Two inner fingers of a powered gripper must swing together through ±35°, and by a line of their own close a thumb; ten sets a year are needed. With the knuckle axis as datum, the body offers a room 33 mm wide and, 4 mm deep in each side, a 7.5 mm round seat that opens to the front through a 5.5 mm slot. Outer fingers, centred 9.7 mm either side of the middle, hinge 42 mm further out on one 3 mm pin, with slots 6.3 mm wide, and must stop at ±19° from mid-swing. There the inner fingers point 26° below the line of the body's slots, and the outer ones 3° below it. A closing line runs along each finger to the outer one with up to 125 N at stall, a 2 mm elastic cord returns each outer joint, and the thumb's 1 mm line is tied at the middle, pulls up to 390 N and needs a lever near 5 mm.

Since the fingers always swing together, they are one piece with their axle, and no joint between them can work loose. The axle is 7 mm with flats 5 mm apart. The flats pass the body's slots only at an angle outside the working swing, so it can't drop out in use. At stall all three lines pull on it, and its two 3.6 mm stubs bear on their seats with up to (2 × 125 + 390) / (2 × 3.6 × 5) = 18 MPa. Bending is harder on them: 320 N on each, 2.3 mm out from the finger's side, on a section modulus of 24 mm³ makes 320 × 2.3 / 24 = 31 MPa, still under the 50 or so that PLA bears along its layers.

Each finger is 12.6 × 14.5 mm and ends in a 5.5 mm tongue. A lug on the tongue, 7 mm in radius, runs in the outer finger's notch and stops it both ways. A bevel on the upper side leaves room to bend.

An 8.5 mm bar between the fingers winds the thumb's line at 4.75 mm, from an eye in a small web.

PLA, printed on its back, puts the layers along fingers and axle. The pin's holes are then drilled and reamed in line to 2.98 mm, for a press fit.

The model, in build123d:

```python
"""Gripper inner fingers."""

import math
from build123d import *

PLAY = 0.4  # a side, between prints that move
LEAD_IN = 0.6  # at the mouths of seats and pockets
LINE_HOLE = 2.4
TIE_HOLE = 2
G_HALF = 23.5
G_LUG = 7
AXLE_D, AXLE_FLATS, AXLE_STUB = 7, 5, 4  # the flats pass the body's slots only at the fitting angle
G_ROOT_DROOP = 26
G_ROOT_FIT = 78
G_FINGER_Y, G_INNER_L, G_INNER_W, G_INNER_H, G_TONGUE = 9.7, 42, 12.6, 14.5, 5.5
G_OUTER_TILT = 3
G_DRUM, G_WEB, G_WEB_EYE = 8.5, (10.5, 3), 6.3  # the bar between the fingers winds the thumb's line, which is tied to a web in front of it
G_PIN_D = 3
G_PIN_PRESS = 0.02
CORD_HOLE = 2.6
KNOT_POCKET = 5.5
G_CORD_KNOTS = {"inner": 9, "outer": 17, "thumb": 13}  # x of the pockets for the elastic cords' knots
G_STOP_R = 7
G_STOP_ANGLE = 30
G_RAMP = 9  # leads the lines out onto the round root, so that their lever stays the same


def side(frame=Location(), y=0):
    """The plane for a side view in that frame: sketch x is x, sketch y is z, and it looks along -y."""
    return Plane(frame * Plane.XZ.offset(-y).location)


def outline(points, radii=None):
    """A polygon with rounded corners; radii go by the corner's number."""
    with BuildSketch(mode=Mode.PRIVATE) as sketch:
        with BuildLine():
            Polyline(*points, close=True)
        make_face()
        for k, radius in (radii or {}).items():
            fillet(sketch.vertices().sort_by_distance((*points[k], 0))[0], radius)
    return sketch.sketch


def sector(radius, angle):
    """A slice of a circle, centred on the x axis."""
    reach = 2 * radius * math.tan(math.radians(angle / 2))
    with BuildSketch(mode=Mode.PRIVATE) as slice_:
        Circle(radius)
        add(outline([(0, 0), (2 * radius, -reach), (2 * radius, reach)]), mode=Mode.INTERSECT)
    return slice_.sketch


def rod(a, b, d):
    a, b = Vector(a), Vector(b)
    return Solid.make_cylinder(d / 2, (b - a).length, Plane(a, z_dir=b - a))


def lead_in(shape, plane, length=LEAD_IN + 0.2):
    """A funnel that widens from that shape along the plane's normal."""
    return extrude(plane * shape, amount=length, taper=-35, mode=Mode.PRIVATE)


def disc(d):
    return Face(Wire.make_circle(d / 2))


def axle(half, turn):
    """A round axle whose stubs have flats; turn is their angle from the digit."""
    with BuildPart(mode=Mode.PRIVATE) as shaft:
        with BuildSketch(side()):
            Circle(AXLE_D / 2)
            Rectangle(AXLE_D + 1, AXLE_FLATS, rotation=turn, mode=Mode.INTERSECT)
        extrude(amount=half + AXLE_STUB - PLAY, both=True)
        chamfer(shaft.faces().filter_by(Axis.Y).edges(), 0.4)
    return shaft.part


h, w, length = G_INNER_H / 2, G_INNER_W / 2, G_INNER_L
with BuildPart() as pair:
    for y in (-G_FINGER_Y, G_FINGER_Y):
        with BuildPart() as finger:
            with BuildSketch(Plane.YZ.offset(-h)):
                with Locations((y, 0)):
                    RectangleRounded(2 * w, 2 * h, 4.5)
            extrude(amount=length + 2 * h)
            with BuildSketch(side()):  # round root; the bevel lets the outer finger bend
                add(outline([(0, -h - 2), (length - 14, -h - 2), (length, -4.5), (length, 0), (length - 6, 3.5), (length - 23, h + 1), (0, h + 2), (-h + 0.5, 2.5), (-h + 0.5, -2.5)], {7: 5, 8: 5}))
                with Locations((length, 0)):
                    Circle(5)
            extrude(amount=30, both=True, mode=Mode.INTERSECT)
            with BuildSketch(side(y=y - G_TONGUE / 2), side(y=y + G_TONGUE / 2 + 5)):  # tongue
                with Locations((length, 0)):
                    Circle(6.4)
                    Rectangle(20, 30, align=(Align.MIN, Align.CENTER))
            extrude(amount=5, mode=Mode.SUBTRACT)
            with BuildSketch(side(y=y)):  # the outer finger's stop
                with Locations(Location((length, 0), G_ROOT_DROOP - G_OUTER_TILT)):
                    add(sector(G_STOP_R, G_STOP_ANGLE))
            extrude(amount=G_TONGUE / 2, both=True)
            with BuildSketch(side(y=y)):
                add(outline([(G_RAMP, h - 3.7), (-1, h + 0.2), (G_RAMP, h + 1)]))
            extrude(amount=LINE_HOLE / 2, both=True, mode=Mode.SUBTRACT)
            add(rod((G_CORD_KNOTS["inner"], y, -2), (G_CORD_KNOTS["inner"], y, -h - 1), KNOT_POCKET), mode=Mode.SUBTRACT)
            for up, closed, d in ((1, length - 18, TIE_HOLE), (-1, length - 10, CORD_HOLE)):  # ways of the pull line and the elastic cord
                add(rod((G_RAMP - 0.2, y, up * (h - 2.5)), (closed + 1, y, up * (h - 2.5)), d), mode=Mode.SUBTRACT)
                with BuildSketch(Plane.XY.offset(up * (h - 3.7))):
                    with Locations((closed, y)):
                        Rectangle(length, d + 0.3, align=(Align.MIN, Align.CENTER))
                extrude(amount=up * h, mode=Mode.SUBTRACT)
    add(rod((0, -G_FINGER_Y, 0), (0, G_FINGER_Y, 0), G_DRUM))
    add(axle(G_HALF - G_LUG, G_ROOT_DROOP - G_ROOT_FIT))
    with BuildSketch():  # web with the eye for the thumb's line
        Rectangle(G_WEB[0], G_FINGER_Y, align=(Align.MIN, Align.CENTER))
        with Locations((G_WEB_EYE, 0)):
            Circle(LINE_HOLE / 2, mode=Mode.SUBTRACT)
    extrude(amount=G_WEB[1] / 2, both=True)
    add(rod((length, -30, 0), (length, 30, 0), G_PIN_D - G_PIN_PRESS), mode=Mode.SUBTRACT)
    for y in (-G_FINGER_Y, G_FINGER_Y):
        add(lead_in(disc(G_PIN_D - G_PIN_PRESS), Plane((length, y - G_TONGUE / 2 + LEAD_IN, 0), z_dir=(0, -1, 0))), mode=Mode.SUBTRACT)

result = pair.part
```
